The upper housing of a servo also mounts it, by four 4.4 mm holes on 10 x 48.8 mm, slotted 2.5 mm to the ends, in a 55 mm recess. From the mounting face (z) and the middle (y), it meets a 20.2 x 40.2 body at z -4.2, fits round its 17.8 x 37.8 rim, 1 mm high, and takes four 2 mm tapping screws at x ±7.7, y ±17.7, tips at z 2.5; steadies 1.5 mm pins to z 7.9 (y -10.25) and z 7.2 (y -1.25, 65 N sideways); and holds a 10 x 2.5 bush from z 6.8 at y 10, round a 5.9 shaft, staying below z 10.5 there. Gears on both pins reach z 6.3, the second 14.5 mm across and dished 10.5 mm across to a hub at z 4.5; the output's 17.2 mm wheel reaches z 2.7, and its lug, 2.6 mm wide to 6.9 radius and z 5.5, must stop 98 degrees either side of +y with 75 N. A 16.2 x 10.6 x 0.15 label lies on the roof at y -9.9; 200,000 a year, indoors.

One moulding has to be roof, mounting flange and upper bearing plate, so I use PA6-GF30, parted under the tabs. The tabs are 2.5 mm thick, 18.6 wide and 54.4 from end to end, each with a low arched rib back to the body.

The loaded pin needs support close to its gear. Its boss therefore reaches down into the wheel's dish and stops 0.1 mm above the hub, with 2.6 mm of pin inside. Both pin sockets are 0.01 mm over size, so the cover slides on.

The bush seat is 9.96 mm, a 0.04 press, in a boss with a 1.1 mm wall. Two blocks hang from the roof as stops. They begin 5.2 mm from the shaft's axis and overlap the lug by about 1.7 x 2.2 mm, so 75 N gives roughly 20 MPa. The roof is pocketed from inside to about 1.2 mm under most of the raised plates. From the pocket's end at y 14 to the plate's edge at y 17.9 it is still 2 to 3.5 mm thick, 4.6 mm over the two screw holes there, and may show a sink mark, so look there on the first shots. Tapering 1.75 mm pilot holes take the screws.

The part in build123d (millimetres):

```python
"""Top cover. z = 0 is the base of the servo's case, 28.7 mm below the mounting face."""

import math
from collections import namedtuple
from build123d import *

CASE_W, CASE_L, CORNER_R = 20.2, 40.2, 1.6
UPPER_SEAM_Z = 24.5
SEAM_R = 0.2
DRAFT = 0.6
WALL = 1.1
INSIDE_R = 0.4
BUSH_PRESS = 0.04
END_PLAY = 0.1  # at each thrust face
FACE_GAP = 0.6  # between wheels that overlap; end play and tilt take 0.4 of it at most
GAP = 0.2
LEAD_IN, SMALL_LEAD_IN = 0.3, 0.15
SCREW_X, SCREW_Y = 7.7, 17.7
SCREW_PITCH = 0.8
PILOT_D, PILOT_TOP_Z = 1.75, 33.0
COLUMN_R = 2.0
ROOT_RISE, FULL_ROOT_RISE = 0.25, 0.6  # in modules, from a root's floor to the end of its round; the full one runs into the flanks without a corner
Stage = namedtuple("Stage", "module pinion wheel shift face backlash thinning wheel_root_rise", defaults=[ROOT_RISE])  # backlash in modules: thinning comes off the pinion's teeth, the rest off the wheel's
STAGE_1 = Stage(0.3, 11, 49, 0.4, 1.2, 0.18, 0)  # the brass pinion takes the finest module that is hobbed
STAGE_2 = Stage(0.3, 10, 50, 0.5, 1.8, 0.15, -0.05, FULL_ROOT_RISE)  # the acetal pinion takes thickness from the glass-filled wheel
STAGE_3 = Stage(0.4, 10, 35, 0.35, 3.0, 0.08, 0)
STAGE_4 = Stage(0.5, 12, 33, 0.3, 4.4, 0.08, 0.08)
AXIS_C = 10.0
AXIS_B = AXIS_C - STAGE_4.module * (STAGE_4.pinion + STAGE_4.wheel) / 2
AXIS_A = AXIS_B - STAGE_3.module * (STAGE_3.pinion + STAGE_3.wheel) / 2
OVERTRAVEL = 8  # from each end of the commanded travel to its stop
PIN_D, LONG_PIN_L, SHORT_PIN_L = 1.5, 15.8, 9.8  # DIN 5402 needle rollers
LONG_PIN_Z, SHORT_PIN_Z = 20.1, 26.8
PIN_GUIDE_D = PIN_D + 0.01
PIN_BOSS_R, LONG_PIN_BOSS_R = 1.7, 2.0
GEAR_1_Z = 22.8
GEAR_2_Z = GEAR_1_Z + STAGE_1.face + FACE_GAP
GEAR_3_Z = GEAR_2_Z + STAGE_2.face + FACE_GAP
GEAR_3_H = STAGE_4.face + FACE_GAP + STAGE_3.face
GEAR_3_HUB_H = 6.2
TAB_Z, TAB_T, TAB_EDGE_R = 28.7, 2.5, 0.2
TAB_W, TAB_SPAN, TAB_R = 18.6, 54.4, 3.0
MOUNT_D, MOUNT_PITCH_X, MOUNT_PITCH_Y, MOUNT_SLOT = 4.4, 10.0, 48.8, 2.5  # standard servo mounting pattern
TAB_RIB_T, TAB_RIB_ROOT_H, TAB_RIB_TIP_H, TAB_RIB_R = 1.4, 1.5, 0.5, 12
EAVE_Z, EAVE_R, RIDGE_Z, RIDGE_YS = 34.3, 0.4, 36.9, (0.0, 14.5)
ROOF_Z, ROOF_W, ROOF_FOOT_W, ROOF_EDGE_R = 37.6, 17.8, 18.8, 0.25
LABEL_ROOF_YS, LABEL_ROOF_FOOT_YS, LABEL_ROOF_R = (-16.5, -3.4), (-17.9, -3.2), 1.0
SHAFT_ROOF_YS, SHAFT_ROOF_FOOT_YS, SHAFT_ROOF_R = (-2.4, 17.9), (-2.6, 19.7), 0.6
TONGUE_Y, TONGUE_R, NOTCH_R = -3.6, 2.7, 3.6
RING_D, RING_Z, RING_DRAFT, SHAFT_HOLE_D = 12.8, 38.9, 3, 6.5
LABEL_W, LABEL_L, LABEL_T, LABEL_R, LABEL_Y = 16.2, 10.6, 0.15, 1.0, -9.9
ROOF_T, ROOF_POCKET_W, ROOF_POCKET_R = 1.2, 15.4, 0.8
LABEL_POCKET_YS, SHAFT_POCKET_YS = (-15.3, -4.7), (1.2, 14.0)
STOP_FROM_R, STOP_L, STOP_T, STOP_Z = 5.2, 4.4, 2.6, 32.0
SPLINE_TOP_Z = 43.2
LUG_W = 2.6
BUSH_OD = 10.0
BUSH_H = 2.5
BUSH_Z = 35.5
ON_BASE = (Align.CENTER, Align.CENTER, Align.MIN)
SLOPE = math.tan(math.radians(DRAFT))


def level(z):
    return Plane.XY.offset(z)


def inset(z):
    """How far the draft has drawn the case's outside in at height z; it is widest under the tabs."""
    return abs(z - TAB_Z) * SLOPE


def screw_places():
    return GridLocations(2 * SCREW_X, 2 * SCREW_Y, 2, 2)


def drafted(outline, start, end, angle=DRAFT, end_r=0):
    """A prism of the outline from z = start to z = end that narrows on its way; end_r rounds the edge of its far end."""
    with BuildPart() as prism:
        extrude(level(start) * outline, end - start, dir=(0, 0, 1))
        sides = [face for face in prism.faces() if abs(face.normal_at().Z) < 0.5]
        draft(sides, Plane((0, 0, start), z_dir=(0, 0, end - start)), angle)
        if end_r:
            fillet(prism.faces().sort_by(Axis.Z)[-1 if end > start else 0].edges(), end_r)
    return prism.part


def bore(diameter, start, end, lead_in=LEAD_IN, through=False):
    """A bore from its chamfered mouth at z = start to z = end; a through bore is chamfered at both."""
    radius, step = diameter / 2, math.copysign(lead_in, end - start)
    far = [(radius, end - step), (radius + lead_in, end)] if through else [(radius, end)]
    with BuildPart() as tool:
        with BuildSketch(Plane.XZ):
            Polygon((0, start), (radius + lead_in, start), (radius, start + step), *far, (0, end), align=None)
        revolve(axis=Axis.Z)
    return tool.part


def disc(radius):
    with BuildSketch() as outline:
        Circle(radius)
    return outline.sketch


def oblong(x, y):
    with BuildSketch() as outline:
        Rectangle(x, y)
    return outline.sketch


def patch(width, ys, radius):
    """A rounded rectangle on the case's centre line, between two values of y."""
    with BuildSketch() as outline:
        with Locations((0, sum(ys) / 2)):
            RectangleRounded(width, ys[1] - ys[0], radius)
    return outline.sketch


def case_outline(inward):
    with BuildSketch() as outline:
        RectangleRounded(CASE_W - 2 * inward, CASE_L - 2 * inward, CORNER_R - inward)
    return outline.sketch


def room_outline(inward, column_r=COLUMN_R, corner_r=INSIDE_R + GAP):
    """The inside of a case part, with a column for the screw in each corner."""
    half_w, half_l = CASE_W / 2 - inward, CASE_L / 2 - inward
    with BuildSketch() as outline:
        Rectangle(2 * half_w, 2 * half_l)
        with GridLocations(2 * (SCREW_X + column_r), 2 * (SCREW_Y + column_r), 2, 2):
            RectangleRounded(4 * column_r, 4 * column_r, column_r, mode=Mode.SUBTRACT)
        if corner_r:
            fillet([v for v in outline.vertices() if math.isclose(abs(v.X), half_w) or math.isclose(abs(v.Y), half_l)], corner_r)
    return outline.sketch


def over_gable(drop):
    """Side view of all that lies above the top cover's gable, lowered by drop."""
    end = CASE_L / 2
    line = [(-end, EAVE_Z), (RIDGE_YS[0], RIDGE_Z), (RIDGE_YS[1], RIDGE_Z), (end, EAVE_Z), (end, SPLINE_TOP_Z), (-end, SPLINE_TOP_Z)]
    with BuildSketch(Plane.YZ) as outline:
        Polygon(*[(y, z - drop) for y, z in line], align=None)
    return outline.sketch


def tip_radius(module, count, shift):
    return module * (count / 2 + 1 + shift)


def wheel_room(stage):
    """The outline that the case keeps free round the stage's wheel."""
    return disc(tip_radius(stage.module, stage.wheel, -stage.shift) + 2 * GAP)


def roof_plate(foot_ys, top_ys, radius):
    """One of the two raised plates on the gable, with sloping sides."""
    with BuildPart() as plate:
        loft([level(EAVE_Z) * patch(ROOF_FOOT_W, foot_ys, radius), level(ROOF_Z) * patch(ROOF_W, top_ys, radius)], ruled=True)
        fillet(plate.faces().sort_by(Axis.Z)[-1].edges(), ROOF_EDGE_R)
    return plate.part


inner = inset(UPPER_SEAM_Z) + WALL
tab_top = TAB_Z + TAB_T
pocket_z = ROOF_Z - ROOF_T
wheel_top = GEAR_3_Z + GEAR_3_H
with BuildPart() as cover:
    add(drafted(case_outline(0), TAB_Z, ROOF_Z))
    extrude(over_gable(0), CASE_W, both=True, mode=Mode.SUBTRACT)
    gable = [edge for face in cover.faces() if face.normal_at().Z > 0.5 for edge in face.edges()]
    fillet([edge for edge in gable if gable.count(edge) == 1], EAVE_R)
    add(drafted(case_outline(0), TAB_Z, UPPER_SEAM_Z, end_r=SEAM_R))
    # Roof plates: the label's has a round tongue, the shaft's a notch round it
    with BuildPart():
        add(roof_plate(SHAFT_ROOF_FOOT_YS, SHAFT_ROOF_YS, SHAFT_ROOF_R))
        with Locations((0, TONGUE_Y, EAVE_Z)):
            Cylinder(NOTCH_R, ROOF_Z - EAVE_Z, align=ON_BASE, mode=Mode.SUBTRACT)
    add(roof_plate(LABEL_ROOF_FOOT_YS, LABEL_ROOF_YS, LABEL_ROOF_R))
    with Locations((0, TONGUE_Y, EAVE_Z)):
        Cylinder(TONGUE_R, ROOF_Z - EAVE_Z, align=ON_BASE)
    with BuildSketch(level(ROOF_Z)):
        with Locations((0, LABEL_Y)):
            RectangleRounded(LABEL_W + GAP, LABEL_L + GAP, LABEL_R + GAP / 2)
    extrude(amount=-LABEL_T, mode=Mode.SUBTRACT)
    # Ring round the shaft
    with Locations((0, AXIS_C)):
        add(drafted(disc(RING_D / 2), ROOF_Z, RING_Z, RING_DRAFT, EAVE_R))
    # Mounting tabs with keyhole slots
    with BuildPart() as tabs:
        with BuildSketch(level(TAB_Z)):
            RectangleRounded(TAB_W, TAB_SPAN, TAB_R)
        extrude(amount=TAB_T)
        fillet(tabs.faces().sort_by(Axis.Z)[-1].edges(), TAB_EDGE_R)
        with BuildSketch(level(TAB_Z)):
            with GridLocations(MOUNT_PITCH_X, MOUNT_PITCH_Y, 2, 2):
                Circle(MOUNT_D / 2)
            with GridLocations(MOUNT_PITCH_X, TAB_SPAN, 2, 2):
                Rectangle(MOUNT_SLOT, MOUNT_D)
        extrude(amount=TAB_T, mode=Mode.SUBTRACT)
    # A low arched rib on each tab
    with BuildSketch(Plane.YZ):
        with BuildLine():
            root, tip = (CASE_L / 2 - GAP, tab_top + TAB_RIB_ROOT_H), (MOUNT_PITCH_Y / 2, tab_top + TAB_RIB_TIP_H)
            Polyline(root, (root[0], tab_top), (tip[0], tab_top), tip)
            RadiusArc(root, tip, TAB_RIB_R)
        make_face()
        mirror(about=Plane.YZ)
    extrude(amount=TAB_RIB_T / 2, both=True)
    # Gear room
    with BuildPart(mode=Mode.SUBTRACT):
        add(drafted(room_outline(inner), UPPER_SEAM_Z, RIDGE_Z))
        extrude(over_gable(ROOF_T), CASE_W, both=True, mode=Mode.SUBTRACT)
        add(drafted(patch(ROOF_POCKET_W, LABEL_POCKET_YS, ROOF_POCKET_R), STOP_Z, pocket_z - LABEL_T, end_r=INSIDE_R))
        add(drafted(patch(ROOF_POCKET_W, SHAFT_POCKET_YS, ROOF_POCKET_R), STOP_Z, pocket_z, end_r=INSIDE_R))
        with Locations((0, AXIS_C)):
            add(drafted(disc(BUSH_OD / 2 + WALL), STOP_Z, BUSH_Z))
    # Bosses with round sockets for the two pins; the long pin's reaches down into the third gear's dish
    with Locations((0, AXIS_A)):
        add(drafted(disc(PIN_BOSS_R), pocket_z, wheel_top + END_PLAY))
        add(bore(PIN_GUIDE_D, wheel_top + END_PLAY, SHORT_PIN_Z + SHORT_PIN_L + END_PLAY, GAP), mode=Mode.SUBTRACT)
    with Locations((0, AXIS_B)):
        add(drafted(wheel_room(STAGE_3), STOP_Z, BUSH_Z), mode=Mode.SUBTRACT)
        add(drafted(disc(LONG_PIN_BOSS_R), pocket_z, GEAR_3_Z + GEAR_3_HUB_H + END_PLAY, end_r=GAP))
        add(bore(PIN_GUIDE_D, GEAR_3_Z + GEAR_3_HUB_H + END_PLAY, LONG_PIN_Z + LONG_PIN_L + END_PLAY), mode=Mode.SUBTRACT)
    # Two stops for the output gear's lug
    for side in (1, -1):
        with Locations(Pos(0, AXIS_C) * Rot(0, 0, -side * OVERTRAVEL) * Pos(side * (STOP_FROM_R + STOP_L / 2), -(LUG_W + STOP_T) / 2)):
            add(drafted(oblong(STOP_L, STOP_T), pocket_z, STOP_Z))
    # Press seat of the bush, and the shaft's hole
    with Locations((0, AXIS_C)):
        add(drafted(disc(BUSH_OD / 2 + WALL), pocket_z, BUSH_Z))
        add(bore(BUSH_OD - BUSH_PRESS, BUSH_Z, BUSH_Z + BUSH_H), mode=Mode.SUBTRACT)
        add(bore(SHAFT_HOLE_D, BUSH_Z + BUSH_H, RING_Z, SMALL_LEAD_IN), mode=Mode.SUBTRACT)
    # Pilot holes for the case screws, cored up to the roof
    with screw_places():
        add(drafted(disc(PILOT_D / 2), UPPER_SEAM_Z, PILOT_TOP_Z), mode=Mode.SUBTRACT)
        add(bore(PILOT_D, UPPER_SEAM_Z, UPPER_SEAM_Z + SCREW_PITCH, SMALL_LEAD_IN), mode=Mode.SUBTRACT)

result = cover.part
```
